Design the iron core of an induction motor's rotor.

- It carries the flux between the stator and a copper cage, and passes 0.6 N m to the shaft at up to 24,000 rpm.
- Shaft: 16.03 mm diameter, with a shoulder for the core's front face. The core is shrunk on and has no key.
- Stator: 30 mm bore, 60 mm long, level with the core. Supply is 400 Hz, two poles.
- Cage: 16 round copper bars of 2.8 mm, evenly spaced on a 25.2 mm circle about the axis. They are pushed through and then brazed to a ring at each end.
- The rotor is ground and balanced on its shaft.
- 3,000 a year.

The core matches the stator's 60 mm length and is a stack of 0.35 mm electrical steel sheets, since a solid core would heat up from eddy currents. Stamping gives every sheet its bore and 16 holes in register, and interlocks hold the stack.

The outside is 29.4 mm, an air gap of 0.3 mm. A wider gap costs magnetising current; a narrower one leaves less for run-out and shaft bending.

The holes are 2.85 mm, 0.05 over the bars, so they slide in. They are closed: a 0.67 mm bridge, nearly two sheet thicknesses, holds each bar in. At 24,000 rpm a bar pulls outwards with 4.4 N per mm of length.

The bore is 16 mm, so the shaft grips by 0.03 mm. Even if the 3.2 mm of steel inside the holes carried core and bars alone, spinning would stress it by about 14 MPa and open the bore by some 0.001 mm, so most of the grip stays. The torque asks only 0.6 N m / 8 mm = 75 N of friction.

The model, in OpenSCAD:

```openscad
// Rotor core.

$fn = 96;

CORE_L = 60;
ROTOR_BORE = 16;
STATOR_BORE = 30;
AIR_GAP = 0.3;
ROTOR_D = STATOR_BORE - 2 * AIR_GAP;
BARS = 16;
BAR_CIRCLE = 25.2;
BAR_HOLE = 2.85;

stock = 0;

linear_extrude(CORE_L)
    difference() {
        circle(d = ROTOR_D + stock);
        circle(d = ROTOR_BORE - stock);
        for (k = [0 : BARS - 1])
            rotate(k * 360 / BARS)
                translate([BAR_CIRCLE / 2, 0])
                    circle(d = BAR_HOLE);
    }
```
